Four rollers surround a 44 mm square aluminium tube. They let it slide lengthwise and take torque from it.

- Tube face: flat over 37.8 mm, anodised, runs dry.
- Axle: 10 mm, its centre nominally 37 mm from the tube's axis; it can be set closer by an eccentric.
- Slot for the roller: 38 mm wide.
- Bearings: two per roller, 10 x 22 x 6, sealed.
- Torque: 20 N m over the four, reversing at every pick. It presses on one half of each roller's length.
- The tube must not be scored.
- 160 a year.

The torque arrives as an off-centre push, so width matters more than diameter. The roller is 37.5 mm wide, which leaves 0.25 mm on each side of the slot. With the load rising toward the end of an 18 mm half, its resultant is about 12 mm off centre: 20/(4 x 0.0122) = 410 N.

Acetal runs dry and is softer than the anodised tube, so the cheap roller wears first. The axle's eccentric takes up that wear. It is turned from bar to 30 mm, to suit the axle's distance.

A bearing is pressed into each end, as far apart as the width allows, to resist tipping. The 21.92 mm seats grip the 22 mm rings with 0.08 mm, since plastic yields. They are 6.5 mm deep, so the bearings lie 0.5 mm inside. The 19 mm bore between them forms the shoulders.

The model, in build123d:

```python
"""Guide roller."""

from build123d import *

LEAD_IN = 0.5
SLIP = 0.04  # the bearing seats are twice this under the ring's diameter
ROLLER_BEARING = (10, 22, 6)  # 6900
ROLLER, ROLLER_WIDTH, ROLLER_BORE, ROLLER_SEAT = 30, 37.5, 19, 6.5


def outline(corners, plane=Plane.XY, circle=None):
    """A sketch through the corners, joined to a circle (centre, radius) if there is one."""
    with BuildSketch(plane) as sketch:
        Polygon(*[c[:2] for c in corners], align=None)
        for u, v, *edge in corners:
            if edge:
                corner = sketch.vertices().sort_by_distance((u, v, 0))[0]
                fillet(corner, edge[0]) if edge[0] > 0 else chamfer(corner, -edge[0])
        if circle:
            with Locations(circle[0]):
                Circle(circle[1])
    return sketch.sketch


def turned(section, mode=Mode.ADD):
    """Revolves corners (radius, z) about Z."""
    revolve(outline(section, Plane.XZ), Axis.Z, mode=mode)


ROLLER_HALF, ROLLER_GRIP = ROLLER_WIDTH / 2, (ROLLER_BEARING[1] - 2 * SLIP) / 2
ROLLER_END = [(ROLLER / 2, ROLLER_HALF, -LEAD_IN), (ROLLER_GRIP, ROLLER_HALF, -LEAD_IN), (ROLLER_GRIP, ROLLER_HALF - ROLLER_SEAT), (ROLLER_BORE / 2, ROLLER_HALF - ROLLER_SEAT)]
ROLLER_SECTION = ROLLER_END + [(r, -z, *edge) for r, z, *edge in reversed(ROLLER_END)]

with BuildPart() as part:
    turned(ROLLER_SECTION)

result = part.part
```
